We need a distance ring for the wheel axles of a tracked robot, six per robot and 360 a year. It sits on a 20 mm steel axle between a bearing and a chain sprocket (on the rear axles, a plain spacer) and turns with both.

Taking the bearing's inboard face as datum:
- The 6004 bearing's inner ring is 20 mm in the bore and 27 mm outside.
- The fixed bearing housing has a lip with a 36 mm bore, which reaches 3 mm inboard.
- The sprocket's hub is 40 mm across, so it would rub on that lip. Leave at least 1.5 mm between them, but keep the chain close to the bearing.

An M8 screw in the axle's end clamps the whole stack with about 11 kN. Inside the hull it is dry, with some chain oil.

The length follows from the lip: 3 mm to pass it and 2 mm of running gap make 5 mm. More would only move the chain's pull away from the bearing.

The outside is 26 mm. That stays within the inner ring's 27 mm, so the collar can't touch the parts that stand still, and it clears the lip by 5 mm all round. The bore of 20.2 mm slides over the axle by hand.

With 0.5 mm chamfers on all edges, the end faces keep 138 mm². The clamp presses them with 11,000 / 138 = 80 MPa, which C45 bears easily. As steel on a steel axle, the collar also grows with it when warm, and the clamp stays as it was set. It is turned from bar and parted off; zinc keeps rust away.

CAD program (CadQuery, mm):

```python
"""Axle collar."""

import cadquery as cq

EDGE = 0.5  # lead-in chamfer
COLLAR_LENGTH = 5

result = (
    cq.Workplane("XY")
    .circle(26 / 2)
    .circle(20.2 / 2)
    .extrude(COLLAR_LENGTH)
    .edges("%CIRCLE")
    .chamfer(EDGE)
)
```
